To keep a press's pinion shaft from sliding back out of its frame, a stop is needed on the shaft's far end, where the 17.94 mm journal stands 16 mm out of a flat iron boss of 34 mm diameter. An M6 set screw will bear on a flat of the journal, 8 mm wide, 1 mm deep and centred 7.2 mm from the boss, and the stop must leave 0.2 mm to the boss's face. The straight teeth give no end thrust, so it only takes sideways pushes of the hand while it turns with the shaft in an oily workshop; the yearly need is 5,000.

With so little load, a plain ring does the job. It is turned and parted from free-cutting steel, 11SMnPb30, and blackened against rust.

The length follows from the flat: with 0.2 mm to the boss, 14 mm puts the screw in the middle of both the ring and the flat. The 18 mm bore slides over the journal.

An outside diameter of 32 mm stays within the boss and leaves a 7 mm wall, more than one thread diameter for the M6 screw. An 8 mm long set screw then ends level with the outside, so nothing sticks out to catch a sleeve. The edges are chamfered 0.5 mm.

The part in FreeCAD (millimetres):

```python
"""Collar."""

import FreeCAD as App
import Part
from FreeCAD import Vector

M6 = 6
CHAMFER = 1
SMALL_BORE_D = 18
COLLAR_D = 32
COLLAR_L = 14

base = Vector(0, 0, -COLLAR_L / 2)
collar = Part.makeCylinder(COLLAR_D / 2, COLLAR_L, base)
collar = collar.cut(Part.makeCylinder(SMALL_BORE_D / 2, COLLAR_L, base))
rims = [e for e in collar.Edges if isinstance(e.Curve, Part.Circle)]
collar = collar.makeChamfer(CHAMFER / 2, rims)

screw_hole = Part.makeCylinder(M6 / 2, COLLAR_D, Vector(0, 0, 0), Vector(0, 1, 0))

result = collar.cut(screw_hole)
Part.show(result)
```
